In a desk phone holder, a sprung jaw presses the phone against two soft pads; this is the right one. Datum: the holder's axis at the level where the phone stands; x right, y rear, z up, mm.

- Pocket in the cap: x11.3 to 23.1, back wall at y−8.5, leaning 1 degree to the front as it rises. The hard wall beside it stands at y−7.3 with the same lean.
- The pocket goes down through a 2 thick floor and is open there to y−6.7. Below the floor, 0.9 is free above the next part.
- The cap's outside is a sphere, radius 39.6, centred at z−28.2. Nothing may stand out of it.
- The phone's front lies at y−7.
- Load: 12 N of pressure, half of the jaw's 24 N on the thickest phone, and as much drag up or down as the phone slides.
- The phone enters from above and must not catch.
- Needed: 60,000 a year.

The pad has to grip without marking a phone, and drag must not peel it off. EPDM does the first and keeps its spring for years. It is pressed in a mould that parts along the flat back, which is also the glued face.

At the phone's level it is 1.5 mm thick and stands 0.3 mm proud of the hard wall, so only rubber touches the phone's front. The face is upright up to z6.6. Above that it slopes back by 12 degrees until, at its highest corner, it is nearly level with the hard wall, and a phone coming down level meets this slope first.

Against upward drag, the lower end has a foot 0.9 mm thick. It reaches 2.2 mm ahead of the face and is caught under the cap's floor by 1.9 mm. The top outline follows the sphere, 0.1 mm inside it, with corners rounded by 0.5 mm.

The model, in CadQuery:

```python
"""Shoulder pad right. It rises through the deck to the shoulder's top, where it is bevelled to lead the phone in.

Heights count from the table: the brief's z0 is DECK here, 79.4 up. The deck is the cap's floor, and the shell is the next part below it.
"""

import math
import cadquery as cq

WALL = 2.0  # usual moulded wall
SHELL_TOP = 76.5
DOME_R, DOME_Z = 39.6, 51.2
DECK = 79.4
SLOT_FRONT = -7.3
SLOT_DRAFT = 1.0
PAD_T, PAD_PROUD = 1.5, 0.3
PAD_RAMP = 12
SHOULDER_RAMP = 86.0
SHOULDER_PAD_X, SHOULDER_PAD_FOOT = (11.4, 23.0), 2.2  # the foot is caught between deck and shell
SHOULDER_FACE = SLOT_FRONT + PAD_PROUD
JAW_W = 38.0


def tan(degrees):
    return math.tan(math.radians(degrees))


def pocket_back(z):
    """The wall that a shoulder pad is stuck on."""
    return SHOULDER_FACE - PAD_T - (z - DECK) * tan(SLOT_DRAFT)


under, top, toe = DECK - WALL, SHOULDER_RAMP + 3, SHOULDER_FACE + SHOULDER_PAD_FOOT
dome_r = math.sqrt(DOME_R ** 2 - pocket_back(top) ** 2) - 0.1


def dome_point(x):
    """The point of the dome's outline above x."""
    return x, DOME_Z + math.sqrt(dome_r ** 2 - x ** 2)


left, right = SHOULDER_PAD_X
outline = (
    cq.Workplane("XZ")
    .moveTo(left, SHELL_TOP)
    .lineTo(right, SHELL_TOP)
    .lineTo(*dome_point(right))
    .threePointArc(dome_point((left + right) / 2), dome_point(left))
    .close()
    .extrude(DOME_R)
    .edges("|Y and (not <Z)")
    .fillet(0.5)
)

pad = (
    cq.Workplane("YZ")
    .polyline([
        (pocket_back(SHELL_TOP), SHELL_TOP),
        (toe, SHELL_TOP),
        (toe, under),
        (SHOULDER_FACE, under),
        (SHOULDER_FACE, SHOULDER_RAMP),
        (SHOULDER_FACE - (top - SHOULDER_RAMP) * tan(PAD_RAMP), top),
        (pocket_back(top), top),
    ])
    .close()
    .extrude(JAW_W, both=True)
    .intersect(outline)
)

result = pad
```
